A connector plate closes an opening in a boat's thin plastic deck, and something has to keep water out between the two. Measured from the plate's centre: the plate is 136 × 112 mm with 8 mm corners, and the opening is 108 × 80 mm with 10 mm corners. Ten M4 screws pass through at (±61, ±48), (±20.3, ±48) and (±61, 0), into a rigid tapped frame glued under the deck. The frame's threads go right through, and the screws get thread locker. The deck is formed sheet, so it isn't perfectly flat.

Expect sun, salt spray and short flooding to IP67. The plate comes off now and then for wiring. We build sixty boats a year.

EPDM stands sun, ozone and salt water, and recovers after the plate has been off. At this volume it is laser-cut from sheet, so there is no die to pay for.

The gasket is a flat frame that follows plate and opening, 14 mm wide at the sides and 16 mm at the ends. It runs round every screw: the 4.5 mm holes keep at least 4.75 mm of rubber on both sides, so water that creeps in under a screw's head can't go sideways to the opening. The gasket can't stop it from running on down the thread, which is open to the hull below the frame. The thread locker has to seal that way: it is renewed each time the plate has been off, and kept off the plastic deck, which it can crack.

It is 2 mm thick and is tightened to about 1.7 mm. That 0.3 mm of squeeze takes up the deck's unevenness. The screws are at most 48 mm apart, which keeps the pressure up between them.

The part in build123d (millimetres):

```python
"""Connector gasket."""

from math import cos, radians, sin
from build123d import *

def sind(angle):
    return sin(radians(angle))


def cosd(angle):
    return cos(radians(angle))


def polar(radius, angle):
    return radius * cosd(angle), radius * sind(angle)


def ring(radius, count, first=0):
    """Evenly spaced places on a circle."""
    return [polar(radius, first + 360 * k / count) for k in range(count)]


def grid(across, along):
    """The corners of a centred rectangle."""
    return [(x * across / 2, y * along / 2) for y in (-1, 1) for x in (-1, 1)]


CLEAR = {3: 3.4, 4: 4.5, 5: 5.5, 6: 6.6}
PANEL = (136, 112)
PANEL_OPENING = (108, 80)
PANEL_GASKET_T = 2
PANEL_SCREW_SPAN = (122, 96)
PANEL_SCREWS = [*grid(*PANEL_SCREW_SPAN), *grid(PANEL_SCREW_SPAN[0] / 3, PANEL_SCREW_SPAN[1]), *ring(PANEL_SCREW_SPAN[0] / 2, 2)]


def pierce(points, d):
    """Round holes in a sketch."""
    with Locations(*points):
        Circle(d / 2, mode=Mode.SUBTRACT)


hole_d = CLEAR[4]
thickness = PANEL_GASKET_T

with BuildPart() as frame:
    with BuildSketch():
        RectangleRounded(*PANEL, 8)
        RectangleRounded(*PANEL_OPENING, 10, mode=Mode.SUBTRACT)
        pierce(PANEL_SCREWS, hole_d)
    extrude(amount=thickness)

result = frame.part
```
